- Cover for the power electrics of a site machine. It must lift off without disturbing any wiring, using one screw.
- Datum: the middle of the power box, on the flat top of the battery box below.
- Two fixed end walls carry the switches and the outgoing cables. Their outer faces are 329 mm apart; they are 240 mm wide and 152.5 mm high, with 4 mm top corners.
- A post 14 mm across stands 55 mm behind the datum. It is 153 mm high and tapped M6 at the top.
- Cables inside rise to 141 mm.
- The end walls' foot screws, 178.5 mm from the datum with 7.6 mm heads, must stay free.
- Rain, dust and the odd elbow.
- 20 a year.

Since both ends stay on the machine, the cover only needs a top and two sides. That is one laser-cut blank of 2 mm S235 with two bends: no welds and no corners to seal.

Inside it is 241 mm wide, so it drops over the 240 mm end walls with 0.5 mm on each side. It is 335 mm long and overhangs each end wall by 3 mm, which lets water drip off outside the joint. The foot screws stay clear beyond that.

The inside height is 153 mm. The top then bears on the post while the sides stand on the box, and one M6 screw through a 6.6 mm hole holds it without bowing the sheet. The end walls are 0.5 mm lower, so they never carry the hood.

CAD program (build123d, mm):

```python
"""Hood. Top and two sides, top down on z = 0."""

from build123d import *

CLEAR = {3: 3.4, 4: 4.5, 5: 5.5, 6: 6.6, 8: 9, 10: 11, 12: 13.5, 16: 17.5}  # ISO 273 medium
SHEET_T, SHEET_R = 2, 2
HOOD_L = 325
HOOD_W = 245
HOOD_H = 155
HOOD_LIP = 3
HOOD_LOCK_X = -55


def contour(*corners):
    """A polygon; a third number rounds that corner."""
    with BuildSketch() as sketch:
        Polygon(*[c[:2] for c in corners], align=None)
        for x, y, radius in (c for c in corners if len(c) > 2):
            fillet(sketch.vertices().sort_by_distance((x, y, 0))[0], radius)
    return sketch.sketch


def channel(width, height, thickness, radius):
    """A U with its web on y = 0 and its legs rising."""
    w, t = width / 2, thickness
    return contour((-w, height), (-w, 0, radius + t), (w, 0, radius + t), (w, height), (w - t, height), (w - t, t, radius), (t - w, t, radius), (t - w, height))


def holes(points, diameter, plane=Plane.XY):
    """Through holes, square to the plane."""
    with Locations(*[plane.location * Pos(x, y) for x, y in points]):
        Hole(diameter / 2)


with BuildPart() as hood:
    extrude(Plane.YZ * channel(HOOD_W, HOOD_H, SHEET_T, SHEET_R), HOOD_L / 2 + SHEET_T + HOOD_LIP, both=True)
    holes([(HOOD_LOCK_X, 0)], CLEAR[6])

result = hood.part
```
